- The rear end of a robot's forearm: it connects a rectangular tube to a round, rotating plate.
- Datum: the plate's face and axis.
- Plate: 85 mm across, with a centring ring 40 mm in diameter and 1.5 mm high. Six M4 threads lie on a 60 mm circle, at 0 and ±40 degrees and opposite these.
- Inside the ring, screw heads fill a 34 mm circle and stand 4 mm high. A cable leaves along the axis.
- Tube: 60 × 30 mm outside, 3 mm wall, starting 6 mm from the face. Its narrow direction points at 0 degrees.
- Four M4 screws enter through one broad side of the tube, 10 and 26 mm from its end, 22.5 mm to each side of the axis. Epoxy fills the joint as well.
- Bending 54 N m in any direction; twist 54 N m at peak.
- 40 a year, used outdoors.

Round at one end and rectangular at the other, the part is turned first, with a collar that is then milled away to two prongs. Both ends so come from one piece of 6061 bar, without a weld.

The disc is 6 mm thick. A 40.04 mm recess centres it, and a 35 mm bore clears the screw heads. This bore is wider than the tube's 30 mm: right through the disc, it would leave a slot 2.5 mm wide and 18 mm long beside each broad side, open to rain. So it stops 4.5 mm from the plate's face, 0.5 mm beyond the heads, which leaves a 1.5 mm floor with a 20 mm hole for the cable; the tube's end is bedded on this floor in epoxy. Six countersunk holes lie beside the tube, where a driver reaches them.

Two prongs, not a full plug, keep the middle open for the cable. Each is 8.8 × 23.6 mm and enters the tube by 36 mm, with 0.2 mm all round for epoxy. The M4 threads go 11 mm into them. In the weaker direction, 54 N m on both prongs gives 54,000/1,634 = 33 MPa at their root.

CAD program (build123d, mm):

```python
"""Forearm flange. The plate's face lies at z = -6 and the tube points to -z; 0 degrees is +x, and the tube's screws enter from -x."""

import math
from build123d import *

PITCH = {2: 0.4, 2.5: 0.45, 3: 0.5, 4: 0.7, 5: 0.8, 6: 1, 8: 1.25, 10: 1.5}
CLEARANCE = {2: 2.4, 2.5: 2.9, 3: 3.4, 4: 4.5, 5: 5.5, 6: 6.6, 8: 9}
SUNK_HEAD = 2.24  # ISO 10642, in diameters
LEAD_IN = 0.5
SLIP = 0.04
PILOT_HIGH = 1.5
TUBE_WALL = 3
TENON_PLAY = 0.2
FOREARM = 587
ROLL_FACE, ROLL_FLANGE_D, ROLL_FLANGE_T = 183, 85, 12
ADAPTER_T, ADAPTER_SPIGOT, ADAPTER_BORE, ADAPTER_PCD = 6, 40, 35, 60
HEAD_ROOM, CABLE_HOLE = 4.5, 20  # depth of the bore for the screw heads; hole in the floor that it leaves
FOREARM_SECTION = (60, 30)
PRONG = 36
KNUCKLE = 120
PRONG_SCREWS = [(x, y) for x in (10, 26) for y in (-22.5, 22.5)]
Z = Vector(0, 0, 1)
DOWN = (Align.CENTER, Align.CENTER, Align.MAX)
CUT = Mode.SUBTRACT


def polar(r, degrees, centre=(0, 0)):
    return centre[0] + r * math.cos(math.radians(degrees)), centre[1] + r * math.sin(math.radians(degrees))


def at(point, way=Z):
    """A place whose z points along way: out of a hole, or toward a screw's head."""
    return Location(Plane(origin=point, z_dir=way))


def spots(points, z, way=Z):
    return [at((x, y, z), way) for x, y in points]


def within(frame, places):
    return [frame * p for p in places]


def outline(points, radius=0):
    """A polygon; a point's third value, or else radius, rounds its corner."""
    twice_area = sum(a[0] * b[1] - a[1] * b[0] for a, b in zip(points, points[1:] + points[:1]))
    with BuildSketch() as sketch:
        Polygon(*[p[:2] for p in points][::1 if twice_area > 0 else -1], align=None)
        for p in points:
            if r := p[2] if len(p) > 2 else radius:
                fillet(sketch.vertices().sort_by_distance((p[0], p[1], 0))[0], r)
    return sketch.sketch


def oblong(x0, x1, y0, y1, radius=0):
    return outline([(x0, y0), (x1, y0), (x1, y1), (x0, y1)], radius)


def layer(sketch, z0, z1, mode=Mode.ADD, plane=Plane.XY):
    """Extrudes the sketch from z0 to z1 above the plane."""
    extrude(plane.offset(z0) * sketch, amount=z1 - z0, dir=plane.z_dir, mode=mode)


def spun(points, mode=Mode.ADD, frame=Pos()):
    """Revolves a half section of (diameter, z) points about z; a point's third value chamfers its corner."""
    corners = []
    for before, p, after in zip(points[-1:] + points, points, points[1:] + points[:1]):
        here = Vector(p[0] / 2, 0, p[1])
        corners += [here + (Vector(q[0] / 2, 0, q[1]) - here).normalized() * p[2] for q in (before, after)] if len(p) > 2 else [here]
    revolve(frame * Face(Wire.make_polygon(corners)), Axis.Z.located(frame), mode=mode)


def drill(places, d, depth):
    with Locations(*places):
        Cylinder(d / 2, depth, align=DOWN, mode=CUT)


def tap(places, size, depth):
    """Blind threads of that depth, with the core hole and drill point under them."""
    core, bottom = size - PITCH[size], -depth - 2 * PITCH[size]
    core = round(core, 1) if size != 2.5 else core
    with BuildPart(mode=Mode.PRIVATE) as hole:
        spun([(0, 0), (size, 0), (size, -depth), (core, -depth), (core, bottom), (0, bottom - 0.3 * core)])
    with Locations(*places):
        add(hole.part, mode=CUT)


def countersink(places, size, depth):
    drill(places, CLEARANCE[size], depth)
    with Locations(*places):
        Cone(size / 2, SUNK_HEAD * size / 2, (SUNK_HEAD - 1) * size / 2, align=DOWN, mode=CUT)


def seat(d, z, depth, frame=Pos()):
    """A bore with a lead-in, from the face at z; depth runs along +z, or along -z if it is negative."""
    lead = math.copysign(LEAD_IN, depth)
    spun([(0, z), (d + 2 * LEAD_IN, z), (d, z + lead), (d, z + depth), (0, z + depth)], CUT, frame)


FOREARM_JOINT = Pos(ROLL_FACE, 0, 0) * Rot(0, -90, 0) * Rot(0, 0, 180)
FORE_TUBE = (ROLL_FACE + ROLL_FLANGE_T, FOREARM - KNUCKLE)
FORE_INSIDE = [s / 2 - TUBE_WALL - TENON_PLAY for s in FOREARM_SECTION]


def prong_screws(z):
    return spots([(FORE_TUBE[0] + x, y) for x, y in PRONG_SCREWS], z)


def adapter_screws(z):
    """Three on each side of the tube, where a driver reaches them."""
    return spots([polar(ADAPTER_PCD / 2, side + a) for side in (0, 180) for a in (-40, 0, 40)], z, -Z)


(y, z), back = FORE_INSIDE, -ADAPTER_T
with BuildPart() as flange:
    spun([(CABLE_HOLE, -ROLL_FLANGE_T), (ROLL_FLANGE_D - 14, -ROLL_FLANGE_T), (ROLL_FLANGE_D, back - 1), (ROLL_FLANGE_D, back, 0.3), (ADAPTER_BORE, back),
          (ADAPTER_BORE, back - HEAD_ROOM), (CABLE_HOLE, back - HEAD_ROOM)])  # the floor keeps rain out beside the tube
    seat(ADAPTER_SPIGOT + SLIP, back, -PILOT_HIGH - 0.2)
    for s in (-1, 1):
        layer(oblong(-z, z, *sorted((s * 18, s * y))), -ROLL_FLANGE_T - PRONG, -ROLL_FLANGE_T)
    countersink(adapter_screws(-ROLL_FLANGE_T), 4, ROLL_FLANGE_T - ADAPTER_T)
    tap(within(FOREARM_JOINT.inverse(), prong_screws(z)), 4, 11)

result = flange.part
```
